- 25 a year, for a battery-driven table piece used indoors.
- Holds a miniature toggle switch upright beside the frame, where a fingertip can reach it.
- Datum: the rear edge of a 3 mm thick steel upright. The plate starts at that edge and lies on a shelf that reaches 4 mm rearward.
- Switch: axis 11.5 mm behind the datum and 1 mm inside the upright's middle plane. M6 bush, 10 mm washer and nut on top, body 13 × 8 mm below. Under the panel it reaches down 14 mm with its pins; above the panel's underside, bush and toggle reach up 19 mm.
- A rail lies 18 mm under the panel. The switch arrives already soldered to its fuse and diode. The inner side, toward the middle of the frame, is open.
- Load: 1.5 N sideways at the toggle's tip, 16 mm above the panel.

How the switch gets in settles this plate. Entering from below, it would need 14 + 19 = 33 mm of height, and the rail leaves 18. So the hole becomes a slot, 6.4 mm wide and open toward the inner side. The wired switch slides in sideways, and washer and nut follow from above. The slot's mouth has 0.5 mm radii.

The plate is a flat laser-cut blank of 3 mm S235, 20.5 × 13 mm, welded to the upright and its shelf. The closed end of the slot keeps 3.3 mm of steel on the outer side. The 13 mm width gives the 10 mm washer a full seat everywhere but over the slot. The toggle's push twists the plate with 1.5 × 16 = 24 N mm, under 1 MPa in a 13 × 3 section, so the thickness serves welding more than strength.

The model, in build123d:

```python
"""Switch plate."""

from build123d import *

PLATE = 3
UPRIGHT_W = 10
CORNER_R = 1.5
SWITCH_X = 16.5
SWITCH_PLATE_REAR, SWITCH_PLATE_W = 25.5, 13
SWITCH_SLOT_W = 6.4  # for an M6 x 0.75 bush, which slides in from the inner side


def switch_plate_outline():
    """The plate about its switch."""
    with BuildSketch() as outline:
        with Locations((UPRIGHT_W / 2 - SWITCH_X, 0)):
            RectangleRounded(SWITCH_PLATE_REAR - UPRIGHT_W / 2, SWITCH_PLATE_W, CORNER_R, align=(Align.MIN, Align.CENTER))
        with Locations((0, SWITCH_PLATE_W / 2)):
            SlotCenterToCenter(SWITCH_PLATE_W, SWITCH_SLOT_W, rotation=90, mode=Mode.SUBTRACT)
        fillet(outline.vertices().sort_by_distance((0, SWITCH_PLATE_W))[:2], 0.5)
    return outline.sketch


with BuildPart() as part:
    extrude(switch_plate_outline(), amount=PLATE)

result = part.part
```
